- Carries a satellite antenna level on top of a thin mast on a drone.
- Mast: a 6 mm aluminium rod, upright; its end may come flush with the antenna's underside but no higher.
- Antenna: a round unit 66 mm across, 17 mm high and 45 g, with a flat underside 56 mm across and no screw holes.
- The antenna's lead leaves from its side.
- Load: 3 g in a hard landing, so 1.3 N sideways at about 9 mm above the underside, plus rotor vibration.
- Outdoors, rain, spray and hose washing.
- One per drone, 200 a year.

With no screw holes in the antenna, it has to be bonded, and the seat's job is to offer enough flat area. A flange 50 mm across gives about 1,900 mm² of bond and stays inside the antenna's 56 mm flat, so no edge sticks out to catch water.

The flange is 3 mm thick. Below it a boss, 10 mm across and 10 mm long, makes the bore 13 mm deep in all. That is over two mast diameters, which keeps the antenna square to the rod while the adhesive sets. The bore is 6.1 mm, leaving a thin, even film of adhesive round the mast. It goes right through, so the rod can be set flush with the top face.

All of it is round, so it is turned from 6061-T6 bar and parted off. Bore and top face come from the same set-up and are square to each other.

The model, in CadQuery:

```python
"""Antenna seat."""

import cadquery as cq

SEAT_D = 50
SEAT_T = 3
SEAT_BOSS = 10
MAST_SEAT = 6.1


def make_antenna_seat():
    return (
        cq.Workplane("XY")
        .circle(SEAT_D / 2)
        .circle(MAST_SEAT / 2)
        .extrude(SEAT_T)
        .moveTo(0, 0)
        .circle(SEAT_BOSS / 2)
        .circle(MAST_SEAT / 2)
        .extrude(-SEAT_BOSS)
    )


result = make_antenna_seat()
```
